A 15 kg wire spool has to hang on the side of a welding robot's turning head, and this part carries it.

The head offers a level pad 59 mm deep, 50.5 mm wide at its inner end and 48 mm at its outer edge. From the pad's outer edge, two M8 threads lie 14 and 40 mm inward on its centre line. The spool's axle points outward, 141 mm above the pad, and seats against an upright face 114 mm beyond the edge. An M12 screw from behind holds the axle. The 1.5 mm back of the spool's hood lies between the axle and this face, and has one M5 screw, 70 mm below the axle.

Spool, hub, axle and hood weigh about 19 kg together, centred 176 mm beyond the pad's edge. The head starts and stops all day, so keep static stress low. Quantity: 1,500 a year.

Low stress from a simple shape is the aim, so I use one strip of S355, 8 mm thick and 60 mm wide, laser-cut, bent once and powder coated. A welded gusset would save some thickness but put a weld at the loaded corner.

The worst section is where the strip leaves the pad: 19 × 9.81 × 0.176 = 33 N m. A 60 × 8 mm strip has a section modulus of 640 mm³, so it sees about 51 MPa. That is a seventh of S355's yield and leaves room for the head's starts and stops.

The bend has a 12 mm inner radius, one and a half times the thickness, so the plate does not crack. The upright ends 30 mm above the axle. Its 13 mm hole passes the M12 screw, and the hood's M5 thread is cut straight into the plate. The pad screws have 9 mm holes.

The part in FreeCAD (millimetres):

```python
"""Spool bracket, drawn from the turning head's origin: the pad is at z = 349, its outer edge at y = 142, its centre line at x = -32; +Y points outward."""

import math
import FreeCAD as App
import Part
from FreeCAD import Vector

SPOOL_AT = (-32, 490)
SPOOL_SEAT = 349
SPOOL_SCREWS = [(SPOOL_AT[0], 102), (SPOOL_AT[0], 128)]
SPOOL_POST = 248
SPOOL_BACK = 256
SPOOL_HOOD_SCREW = 70

t = 8
radius = 12
width = 60
length = SPOOL_AT[1] - SPOOL_SEAT + 10
left = SPOOL_AT[0] - width / 2
front = 88

# The bend's axis runs along x
bend_y = SPOOL_POST - radius
bend_z = SPOOL_SEAT + t + radius

# The leg's length counts from the end of the bend
top = bend_z + length


def at(y, z):
    return Vector(left, y, z)


def on_bend(r):
    """The middle of the bend's arc of radius r."""
    return at(bend_y + r * math.cos(math.radians(45)), bend_z - r * math.sin(math.radians(45)))


# Side profile of the folded sheet
profile = Part.Wire([
    Part.LineSegment(at(front, SPOOL_SEAT), at(bend_y, SPOOL_SEAT)).toShape(),
    Part.Arc(at(bend_y, SPOOL_SEAT), on_bend(radius + t), at(SPOOL_BACK, bend_z)).toShape(),
    Part.LineSegment(at(SPOOL_BACK, bend_z), at(SPOOL_BACK, top)).toShape(),
    Part.LineSegment(at(SPOOL_BACK, top), at(SPOOL_POST, top)).toShape(),
    Part.LineSegment(at(SPOOL_POST, top), at(SPOOL_POST, bend_z)).toShape(),
    Part.Arc(at(SPOOL_POST, bend_z), on_bend(radius), at(bend_y, SPOOL_SEAT + t)).toShape(),
    Part.LineSegment(at(bend_y, SPOOL_SEAT + t), at(front, SPOOL_SEAT + t)).toShape(),
    Part.LineSegment(at(front, SPOOL_SEAT + t), at(front, SPOOL_SEAT)).toShape(),
])
bracket = Part.Face(profile).extrude(Vector(width, 0, 0))

# head screws
cuts = [Part.makeCylinder(9 / 2, t + 2, Vector(x, y, SPOOL_SEAT - 1)) for x, y in SPOOL_SCREWS]
# axle screw
cuts.append(Part.makeCylinder(13 / 2, t + 2, Vector(SPOOL_AT[0], SPOOL_POST - 1, SPOOL_AT[1]), Vector(0, 1, 0)))
# hood screw, M5
cuts.append(Part.makeCylinder(5 / 2, t + 2, Vector(SPOOL_AT[0], SPOOL_POST - 1, SPOOL_AT[1] - SPOOL_HOOD_SCREW), Vector(0, 1, 0)))

result = bracket.cut(cuts)
Part.show(result)
```
